While a wheel is trued, a changing gap between this part's tip and the rim shows the error; 0.5 mm must be visible, both for side wobble and for hop. It is held in a post 15 mm across with a 7.2 mm cross hole, where it slides and turns and is pinched by an M5 screw. The post stands 169 mm from the wheel's middle plane, and the tip must reach within 20 mm of that plane for narrow rims. No load but the user's fingers. It lives in an oily, sometimes damp workshop, and 3,000 are made a year.

A plain rod of 7 mm mild steel, S235, fits the hole with 0.2 mm of play and bends cold without trouble. It is bent once into an L, pointed at both ends, tumbled and zinc plated.

The long arm is 195 mm. With the bend run up to the post, 195 − 15 − 7.5 = 172.5 mm is left beyond the post's axis, so the tip reaches 3.5 mm past the wheel's middle plane and serves any rim width.

The short arm, 118 mm, is the handle for sliding and turning. Put into the post from the wheel's side, and with the post swivelled, the rod can carry this arm below the rim and turn its point up to read hop.

The bend's centreline radius is 15 mm, about two diameters, which keeps the rod round. Each point tapers over 13 mm to 0.6 mm: fine enough to judge a small gap against, and blunt enough not to scratch at a touch.

CAD program (OpenSCAD, mm):

```openscad
// Pointer.

$fn = 96;

ROD_D = 7;
ROD_LONG = 195;
ROD_SHORT = 118;
ROD_R = 15;
TIP_L = 13;
TIP_D = 0.6;
eps = 0.01;

// Straight rod along +z with a conical tip; its root runs eps into the bend.
module leg(length) {
    rotate_extrude()
        polygon([
            [0, -eps],
            [ROD_D / 2, -eps],
            [ROD_D / 2, length - TIP_L],
            [TIP_D / 2, length],
            [0, length]
        ]);
}

module bend() {
    translate([ROD_R, -ROD_R, 0])
        rotate([0, 0, 90])
            rotate_extrude(angle = 90)
                translate([ROD_R, 0])
                    circle(d = ROD_D);
}

module pointer() {
    union() {
        translate([ROD_R, 0, 0])
            rotate([0, 90, 0])
                leg(ROD_LONG - ROD_R);
        bend();
        translate([0, -ROD_R, 0])
            rotate([90, 0, 0])
                leg(ROD_SHORT - ROD_R);
    }
}

pointer();
```
